In the wrist of a prosthetic arm this piece clamps a ball bearing's inner ring to the turning spigot and gives the wrist its clicks, 22.5° apart, as two spring balls of 4.5 mm press on it with 36 to 60 N. Measured rearward from the bearing's rear face, on the wrist axis: the inner ring is 28.8 mm across and the shield and outer ring beyond it stand still; the spigot ends 0.2 mm inside the bearing, with four M2 threads at 8.2 mm radius; a 12 mm contact socket in its centre ends flush and must be kept in, while an 8 mm plug enters it. The balls lie opposite each other at 13 mm radius, in sleeves that end 2.8 mm back, in a room 35 mm across and 3 mm deep; the wrist must hold 1 N m, a pull of 450 N passes through the clamp, and 300 are made a year.

Steel balls will click over the same edges for years, so the ring is turned from 420 stainless and hardened to 50 HRC.

It is 2.6 mm thick and 32 mm across. A raised hub, 28.4 mm across and 0.5 mm high, meets the bearing on its inner ring only and keeps the rest off the parts that stand still. The 10 mm bore lets the plug through and laps the 12 mm socket by 1 mm.

Sixteen holes of 3.7 mm give the 22.5° steps, and both balls seat together because the number is even. A ball sinks 0.97 mm before it meets the rim, so holes 1.2 mm deep keep it off the floor. The rim's slope gives 2 × 36 × 1.44 × 13 mm = 1.3 N m at the softest spring, before friction.

Four countersunk M2 screws share the 450 N, 113 N each, and their heads lie flush with the face that the balls pass.

The model, in CadQuery:

```python
"""Index ring. Clamps the wrist bearing; two spring balls click into its holes. X runs forward along the wrist axis, and the bearing's rear face lies at x = -26."""

import cadquery as cq

M2_CLEAR = 2.2
M2_SINK = 4.48
WRIST_BEARING, WRIST_BEARING_X = (25, 37, 7), -19  # 6805
INDEX_D, INDEX_FRONT, INDEX_REAR, INDEX_R, INDEX_HOLES, INDEX_HOLE_D, INDEX_HOLE_DEEP = 32, -26.5, -28.6, 13, 16, 3.7, 1.2
INDEX_SCREW_R = 8.2
HUB_D = 28.4
COAX_D = 12
BEARING_REAR = WRIST_BEARING_X - WRIST_BEARING[2]

ring = (
    cq.Workplane("XY")
    .polyline([
        (BEARING_REAR, COAX_D / 2 - 1),
        (BEARING_REAR, HUB_D / 2),
        (INDEX_FRONT, HUB_D / 2),
        (INDEX_FRONT, INDEX_D / 2),
        (INDEX_REAR, INDEX_D / 2),
        (INDEX_REAR, COAX_D / 2 - 1),
    ])
    .close()
    .revolve(360, (0, 0, 0), (1, 0, 0))
)

rear = cq.Workplane("ZY", origin=(INDEX_REAR, 0, 0))
ring = (
    ring.copyWorkplane(rear)
    .polarArray(INDEX_R, 0, 360, INDEX_HOLES)
    .circle(INDEX_HOLE_D / 2)
    .cutBlind(-INDEX_HOLE_DEEP)  # the two balls hold at least 1.3 N m on these rims
)
ring = (
    ring.copyWorkplane(rear)
    .polarArray(INDEX_SCREW_R, 45, 360, 4)
    .cskHole(M2_CLEAR, M2_SINK, 90)
)

result = ring
```
